Needed: the strip of front face under a refrigerator's door opening, 3,000 a year. It ties the two sides together, gives the gasket something to close on, and holds the top of a removable grille. x runs from the middle, y back from the front face, z from the floor.

- Side flanges end at x = ±308; weld behind them, flush in front.
- Gasket magnet 9 mm wide, centred on z = 475. A plastic strip begins above z = 485.3.
- The floor pan's front upstand lies behind, with 3 mm rivets at x = -250, 0 and 250, z = 454.
- The grille's top flange has its underside at z = 437.2 and takes M4 screws from above at x = -180 and 60, 12 mm in front of the face. Staff remove it for cleaning.
- The lower hinge bracket fills x = 209 to 339 in front of the face at that height.
- Wet floor washing below.

The gasket needs magnetic steel and the floor is washed, so this is 0.8 mm 430 stainless, cut by laser and folded on the brake.

The face reaches up to z = 485, which covers the magnet's band and stops just under the plastic strip. At each end a 24 mm high tab steps back by the sheet's thickness and laps 18 mm behind the side flange for spot welds.

A ledge folds forward 24 mm at the bottom, directly under the grille's flange. It has two 6 mm holes for M4 rivet nuts, because 0.8 mm sheet is too thin for a thread that is undone at every cleaning. The ledge spans only x = ±200, which keeps it 9 mm clear of the hinge bracket. Three 3.1 mm holes take the rivets to the floor pan.

CAD program (CadQuery, mm):

```python
"""Sill."""

import math

import cadquery as cq

HALF = 343
FACE = HALF - 35  # inner edge of the magnetic front flange
T = 0.8
RIVET_HOLE = 3.1
NUT_D = 6
UNDER = 438
LOW_RIVETS = [(x, UNDER + 16) for x in (-250, 0, 250)]
DOOR_Z = 1105
DOOR_H = 1310
DOOR_FOOT = DOOR_Z - DOOR_H / 2
GRILLE_TOP = 438
GRILLE_TOP_SCREWS = [(-180, -12), (60, -12)]


def lap_tabs(body, z, height):
    """Joggled ends that are spot-welded behind the flanges of the sides; their reliefs are taped from behind against the foam."""
    reliefs = (
        cq.Workplane("XZ")
        .pushPoints([(-FACE, z), (FACE, z)])
        .rect(24, height + 2)
        .extrude(-T)
        .edges("|Y")
        .fillet(0.5)
    )
    end = [(FACE - 8, 0), (FACE - 1, T), (FACE + 18, T)]
    shift = T * math.tan(math.atan2(T, 7) / 2)  # keeps the joggle T thick
    back = [(FACE - 8 - shift, T), (FACE - 1 - shift, 2 * T), (FACE + 18, 2 * T)]
    front = [(-x, y) for x, y in end[::-1]] + end
    rear = back[::-1] + [(-x, y) for x, y in back]
    tabs = (
        cq.Workplane("XY", origin=(0, 0, z - height / 2))
        .polyline(front + rear)
        .close()
        .extrude(height)
    )
    # inside bends, then outside bends
    tabs = (
        tabs.edges("|Z")
        .filter(lambda e: abs(e.Center().x) < FACE and abs(e.Center().y - T) < 0.01)
        .fillet(T)
    )
    tabs = (
        tabs.edges("|Z")
        .filter(lambda e: abs(e.Center().x) < FACE and abs(e.Center().y - T) > T - 0.01)
        .fillet(2 * T)
    )
    return body.cut(reliefs).union(tabs)


bottom = GRILLE_TOP + 1
top = DOOR_FOOT + HALF - FACE
sheet = cq.Workplane("XY", origin=(0, T / 2, bottom)).box(
    2 * FACE, T, top - bottom, centered=(True, True, False)
)
sheet = lap_tabs(sheet, GRILLE_TOP + 13, 24)

# ledge for the grille
ledge = (
    cq.Workplane("YZ")
    .polyline(
        [
            (0, DOOR_FOOT),
            (0, GRILLE_TOP - T),
            (-24, GRILLE_TOP - T),
            (-24, GRILLE_TOP - 2 * T),
            (T, GRILLE_TOP - 2 * T),
            (T, DOOR_FOOT),
        ]
    )
    .close()
    .extrude(200, both=True)
)
ledge = ledge.faces("<Z").edges(">Y").fillet(2 * T)
ledge = ledge.edges(cq.selectors.NearestToPointSelector((0, 0, GRILLE_TOP - T))).fillet(T)

rivet_holes = cq.Workplane("XZ").pushPoints(LOW_RIVETS).circle(RIVET_HOLE / 2).extrude(-T)
nut_holes = (
    cq.Workplane("XY", origin=(0, 0, GRILLE_TOP - 2 * T))
    .pushPoints(GRILLE_TOP_SCREWS)
    .circle(NUT_D / 2)
    .extrude(2 * T)
)

result = sheet.union(ledge).cut(rivet_holes).cut(nut_holes)
```
